The liquid tank of a spraying drone hangs on four landing legs. We need the piece that ties tank to leg, 4,000 a year.

Work from the leg's axis. The leg is a 20 mm anodised tube, plain and without holes where the clamp sits, and the clamp's height on it is set at assembly. The tank's threaded boss has its face parallel to the leg, 25 mm inboard of the axis. Its M5 thread is centred 21 mm to one side of the axis, and the screw is driven from the leg's side, so a key must pass the leg.

In a hard landing the tank pushes down with 800 N, about 750 N of it along the leg. Spray and rinse water run over the part. Nothing else stands within 30 mm along the leg.

The clamp must grip a plain tube and reach a screw set off to one side. Die-cast A380 gives collar, web and foot in one piece, parted at half its width.

The collar has a 3 mm wall, is 12 mm wide and is bored to 20 mm. One M3 screw closes its 2 mm slit, with its thread tapped in the far ear. At 1.5 kN of screw tension and friction of 0.15, the grip is 2 x 0.15 x 1.5 x 29 / 11.5 = 1.1 kN against 750 N. That margin is modest and needs testing.

The web to the foot is 8 mm thick. It stands at the collar's edge nearest the tank screw, 12 mm from it, so the load twists it with 800 x 12 = 9.6 N m, about 54 MPa clear of the cored hole. A web on the leg's axis would stand 21 mm away.

The foot is 5 mm thick with a 5.5 mm hole. A cored hole thins the metal where web and foot meet.

Bare A380 corrodes under spray and rinse water, most of all beside stainless screws. The finished clamp therefore gets a conversion coat all over and powder coat on top. The bore, the thread and the clamped faces, at the tank and under both screw heads, are masked from the powder, which would creep there and let the screws slacken. They have the conversion coat alone, so threadlocker seals the M3 thread and jointing compound goes under both heads. The grip is to be tested on clamps finished and fitted this way.

CAD program (CadQuery, mm):

```python
"""Tank clamp. A slit collar on a leg, with a foot that is screwed to the tank; the web stands close to that screw, so that a landing twists it little."""

from math import radians, tan
import cadquery as cq

CLEAR = {3: 3.4, 4: 4.5, 5: 5.5}
LEG_D = 20
TANK_GAP, TANK_CLAMP_W, TANK_CLAMP_WALL, TANK_CLAMP_FOOT, TANK_SCREW_Y = 27, 12, 3, 5, 21
TANK_PINCH_Y, TANK_PINCH_HALF = -17.5, 5.5
TANK_WEB_T, TANK_WEB_ROUND, TANK_CORE_D, TANK_CORE_Y, TANK_FOOT_ENDS = 8, 2, 3, 8, (1, 28.5)
TANK_WEB_Y = LEG_D / 2 + TANK_CLAMP_WALL - TANK_WEB_T / 2
INSERT_FLANGE = 2


def rod(at, d, length):
    """A round tool along x from a point; a negative length points it to -x."""
    return cq.Workplane("YZ", origin=at).circle(d / 2).extrude(length)


drilled = True

foot = INSERT_FLANGE - TANK_GAP
web_corners = cq.selectors.BoxSelector(
    (foot + 1, TANK_WEB_Y - TANK_WEB_T / 2 - 0.1, -1),
    (-1, TANK_WEB_Y + TANK_WEB_T / 2 + 0.1, 1),
)
section = (
    cq.Sketch()
    # foot and pinch lugs
    .push([(foot + TANK_CLAMP_FOOT / 2, sum(TANK_FOOT_ENDS) / 2)])
    .rect(TANK_CLAMP_FOOT, TANK_FOOT_ENDS[1] - TANK_FOOT_ENDS[0])
    .reset()
    .push([(0, TANK_PINCH_Y + 2)])
    .rect(2 * TANK_PINCH_HALF, 13)
    .reset()
    .vertices()
    .fillet(1)
    .reset()
    # collar and web
    .circle(LEG_D / 2 + TANK_CLAMP_WALL)
    .push([(foot / 2, TANK_WEB_Y)])
    .rect(-foot, TANK_WEB_T)
    .reset()
    .clean()
    .vertices(web_corners)
    .fillet(TANK_WEB_ROUND)
    .reset()
    # bore and slit
    .circle(LEG_D / 2 - 0.5, mode="s")
    .push([(0, TANK_PINCH_Y)])
    .rect(2, 20, mode="s")
    .reset()
    .clean()
)

core = cq.Solid.makeCone(
    TANK_CORE_D / 2,
    TANK_CORE_D / 2 + TANK_CLAMP_W / 2 * tan(radians(4)),
    TANK_CLAMP_W / 2,
    pnt=cq.Vector(foot + TANK_CLAMP_FOOT, TANK_CORE_Y, 0),
)
part = (
    cq.Workplane("XY")
    .placeSketch(section)
    .extrude(TANK_CLAMP_W / 2, taper=2)
    .cut(cq.Workplane(obj=core))
    .mirror("XY", union=True)
)

if drilled:
    # masked from the powder coat, like the M3 thread and the clamped faces
    part = part.cut(cq.Workplane("XY").circle(LEG_D / 2).extrude(TANK_CLAMP_W / 2, both=True))
    part = part.cut(rod((-TANK_GAP, TANK_SCREW_Y, 0), CLEAR[5], 12))
    part = part.cut(rod((0, TANK_PINCH_Y, 0), CLEAR[3], 8))
    part = part.cut(rod((0, TANK_PINCH_Y, 0), 3, -8))

result = part
```
